- Links a hydraulic cylinder's rod to a fixed pin on a robot's upper arm.
- Bearing: spherical, 30 × 47 × 22 mm, with an outer ring 18 mm wide. The arm lies on one side of it; the other side is open for fitting.
- Pin: a 36 mm shoulder toward the arm and a 36 mm washer on the open side clamp the bearing's inner ring. The boss that holds the pin ends 18 mm from the bearing's middle.
- The bearing must stay put sideways and be replaceable.
- Rod: M20x1.5 end, 20 mm long, with a shoulder 59 mm from the pin's centre.
- The eye rocks less than 5° as the elbow moves.
- Force at the 16 MPa relief setting: 31.4 kN pushing, 21.6 kN pulling.
- Number a year: 12.

A flat eye with a rectangular shank can be profiled from a C45 block in one set-up, and twelve a year don't justify a forging die. It is 28 mm thick, 66 mm across the eye and 32 mm across the shank, with 12 mm rounds where they meet.

The bearing goes in from the open side against a shoulder with a 43 mm opening. A snap ring in a 48.2 mm groove holds it, so it can be changed without spoiling the eye.

About 9.5 mm of metal stays round the bearing, except toward the shank, where the drill point of the threaded hole comes within 4.5 mm of the seat. Across the eye that leaves some 550 mm², so a pull of 21.6 kN gives a nominal 39 MPa. Pushing loads go from shank to bearing round the threaded hole, which leaves some 580 mm² of the shank: 31.4 kN gives a nominal 54 MPa there.

The thread is 22.5 mm deep, so the rod's shoulder meets the shank's face before the thread ends. That fixes the 59 mm to the pin.

The part in CadQuery (millimetres):

```python
"""Rod eye."""

import math
import cadquery as cq

DRILL_POINT = 118
PRESS_FIT = 0.02  # k5 on a journal, N7 in a seat

GE30_OUTSIDE = 47  # spherical plain bearing GE 30, 30 x 47 x 22
GE30_SEAT = GE30_OUTSIDE - PRESS_FIT

ROD_THREAD = 20
ROD_PITCH = 1.5
EYE_SHANK = 59
EYE_SHANK_WIDTH = 32
EYE_D = 66
EYE_THICKNESS = 28
EYE_SCREWED = 20
EYE_SEAT = 18
EYE_SHOULDER = 43
SNAP_GROOVE = (48.2, 1.6)


def rod_eye_blank():
    r, w = EYE_D / 2, EYE_SHANK_WIDTH / 2
    neck = -math.sqrt(r**2 - w**2)  # where the shank meets the eye
    return (
        cq.Workplane("XY")
        .moveTo(-EYE_SHANK, -w)
        .lineTo(neck, -w)
        .threePointArc((r, 0), (neck, w))
        .lineTo(-EYE_SHANK, w)
        .close()
        .extrude(EYE_THICKNESS)
        .edges(cq.selectors.BoxSelector((neck - 1, -w - 1, 1), (neck + 1, w + 1, EYE_THICKNESS - 1)))
        .edges("|Z")
        .fillet(12)
        .faces("|Z")
        .edges()
        .chamfer(1)
    )


def eye_bore():
    """The room that the bearing, its shoulder and its snap ring take."""
    middle = EYE_THICKNESS / 2
    shoulder = cq.Workplane("XY").workplane(offset=-1).circle(EYE_SHOULDER / 2).extrude(middle + 1)
    seat = cq.Workplane("XY").workplane(offset=middle - EYE_SEAT / 2).circle(GE30_SEAT / 2).extrude(EYE_THICKNESS)
    groove = cq.Workplane("XY").workplane(offset=middle + EYE_SEAT / 2).circle(SNAP_GROOVE[0] / 2).extrude(SNAP_GROOVE[1])
    return shoulder.union(seat).union(groove)


def rod_hole():
    """The room that the tapped hole for the rod takes."""
    thread_depth = EYE_SCREWED + 2.5
    depth = thread_depth + 2 * ROD_PITCH
    thread_r = ROD_THREAD / 2
    drill_r = (ROD_THREAD - ROD_PITCH) / 2
    tip = depth + drill_r / math.tan(math.radians(DRILL_POINT / 2))
    return (
        cq.Workplane("XZ", origin=(-EYE_SHANK, 0, EYE_THICKNESS / 2))
        .polyline([(0, 0), (0, thread_r), (thread_depth, thread_r), (thread_depth, drill_r), (depth, drill_r), (tip, 0)])
        .close()
        .revolve(360, (0, 0, 0), (1, 0, 0))
    )


result = rod_eye_blank().cut(eye_bore()).cut(rod_hole())
```
